A clamp foot hangs in a rail and a spring must keep it pulled up. This piece carries the spring and stands on the rail's floor, the datum for heights.

- Foot: 17 mm thick along the rail, with legs 11.5 mm apart across it. Each leg has a groove 0.8 mm deep from 3.2 to 5.9 mm up, running out at 7.7. The foot moves down 2 mm when pressed.
- Spring: 10.8 mm outside; its lower end must sit 14.2 mm up. It pushes 16 N, or 22 N pressed.
- Screw: M8, down the middle to 2.8 mm above the floor.
- Rail: lips 27 mm apart, from 7.5 to 15 mm up.

The piece enters crosswise with the foot, turns a quarter clockwise with it and must stop it there. It has to stay in the foot when the clamp is out of the rail. 400,000 a year, outdoors.

Spring seat, guide, turn stop and latch in one small piece call for a moulding. PA6 is tough enough for snap arms, and black stands sunlight better.

A deck 11 mm wide slides between the legs with 0.25 mm a side. It has a 0.8 mm deep seat for the spring and an 8.5 mm hole for the screw. A bar on each side of the foot, about 22.2 mm long, lies between the lips; the two together span 26.2 mm across the rail. One end of each bar is rounded to 13.1 mm radius to let the turn through; the square ends stop it about 2 degrees past square.

Two arms 1 mm thick carry barbs for the grooves. Snapping in bends each by 0.52 mm over 6 mm, a strain of 1.5 × 1 × 0.52 / 6² = 2.2%. On the floor the barbs hang 0.3 mm clear, so the floor takes the spring's force.

The space below the barbs is open, so two mould halves form them without slides. The faces where the halves shut lean 3 degrees.

The model, in CadQuery:

```python
"""Holder."""

from math import radians, sqrt, tan
import cadquery as cq

MOUTH_W = 27
FOOT_T = 17
FORK_W = 11.5  # between the legs
SLIDE_PLAY = 0.4  # a side, in the rail
HOLDER_L, HOLDER_H = 22, 15  # one end of each bar is cut back for the quarter turn
HOLDER_WALL, HOLDER_PLAY, BAR_R, CORE_R, DRAFT = 1.4, 0.25, 0.5, 0.4, 0.5
SHUT_OFF = 3  # lean of the aprons' inner faces and the arms' edges, along which the mould's halves meet
DECK_T, RIB_H, HOLDER_HOLE = 2, 3, 8.5  # the hole passes the screw's tip
SEAT_W, SEAT_DEPTH = 11.2, 0.8  # for the spring
ARM_W, ARM_T, ARM_Z = 7, 1, 3.5  # snap arms
BARB, BARB_LAND, BARB_H = 0.8, 0.5, 1.8
DECK_Y = FORK_W / 2 - HOLDER_PLAY


def mirrored(half):
    """The corners (across, up) of a symmetric section, from those of its right half."""
    return half + [(-u, v) for u, v in reversed(half)]


TURN_R = MOUTH_W / 2 - SLIDE_PLAY
SLOPE, LEAN = tan(radians(DRAFT)), tan(radians(SHUT_OFF))
APRON_X, DECK_Z = HOLDER_L / 2 - HOLDER_WALL, HOLDER_H - DECK_T
RIB_Z = DECK_Z - RIB_H
CORING_SECTION = mirrored([
    (ARM_W / 2, ARM_Z),  # snap arm
    (ARM_W / 2 + LEAN * (RIB_Z - ARM_Z), RIB_Z),  # rib
    (APRON_X - LEAN * RIB_Z, RIB_Z),  # apron
    (APRON_X, 0),
])


def turn_point(x):
    """The point at x on the circle that rounds one end of each bar."""
    return (x, sqrt(TURN_R**2 - x**2))


def holder_blank():
    """The holder before it is cored: a deck between the foot's legs, and a bar on each side of the foot."""
    inner, outer = FOOT_T / 2 + HOLDER_PLAY, HOLDER_L / 2
    profile = (
        cq.Sketch()
        .segment((inner, -TURN_R), (outer, -TURN_R))
        .segment((outer, -TURN_R), turn_point(outer))
        .arc(turn_point(outer), turn_point((inner + outer) / 2), turn_point(inner))
        .segment(turn_point(inner), (inner, -TURN_R))
        .assemble()
        .vertices()
        .fillet(BAR_R)
    )
    bar = cq.Workplane("XY").placeSketch(profile).extrude(HOLDER_H, taper=DRAFT)
    deck = (
        cq.Workplane("XY")
        .rect(HOLDER_L - HOLDER_WALL, 2 * DECK_Y)
        .extrude(HOLDER_H, taper=DRAFT)
    )
    barbs = (
        cq.Workplane("YZ", origin=(-ARM_W / 2 - BAR_R, 0, 0))
        .polyline(mirrored([
            (DECK_Y + BARB, 0),
            (DECK_Y + BARB - SLOPE * (ARM_Z + BARB_LAND), ARM_Z + BARB_LAND),
            (DECK_Y - SLOPE * (ARM_Z + BARB_H), ARM_Z + BARB_H),
        ]))
        .close()
        .extrude(ARM_W + 2 * BAR_R)
    )
    seat = cq.Workplane("XY", origin=(0, 0, HOLDER_H)).box(SEAT_W, FORK_W, 2 * SEAT_DEPTH)  # spring seat
    return (
        deck
        .union(bar)
        .union(bar.rotate((0, 0, 0), (0, 0, 1), 180))
        .union(barbs)
        .cut(seat)
    )


def holder_coring(width):
    """Leaves an apron under each bar, a rib along each edge of the deck and a snap arm below it."""
    # pocket between the arms
    pocket = (
        cq.Workplane("XY")
        .rect(2 * APRON_X, 2 * (DECK_Y - ARM_T))
        .workplane(offset=DECK_Z)
        .rect(2 * (APRON_X - LEAN * DECK_Z), 2 * (DECK_Y - ARM_T - SLOPE * DECK_Z))
        .loft(ruled=True)
        .faces(">Z")
        .edges()
        .fillet(CORE_R)
    )
    # passage between the aprons
    passage = (
        cq.Workplane("XZ", origin=(0, width / 2, 0))
        .polyline(CORING_SECTION)
        .close()
        .extrude(width)
        .edges("|Y and >Z")
        .filter(lambda e: abs(e.Center().x) < ARM_W)
        .fillet(ARM_T)
        .edges("|Y and >Z")
        .filter(lambda e: abs(e.Center().x) > ARM_W)
        .fillet(CORE_R)
    )
    return pocket.union(passage)


result = (
    holder_blank()
    .cut(holder_coring(MOUTH_W))
    .copyWorkplane(cq.Workplane("XY", origin=(0, 0, HOLDER_H)))
    .hole(HOLDER_HOLE)
)
```
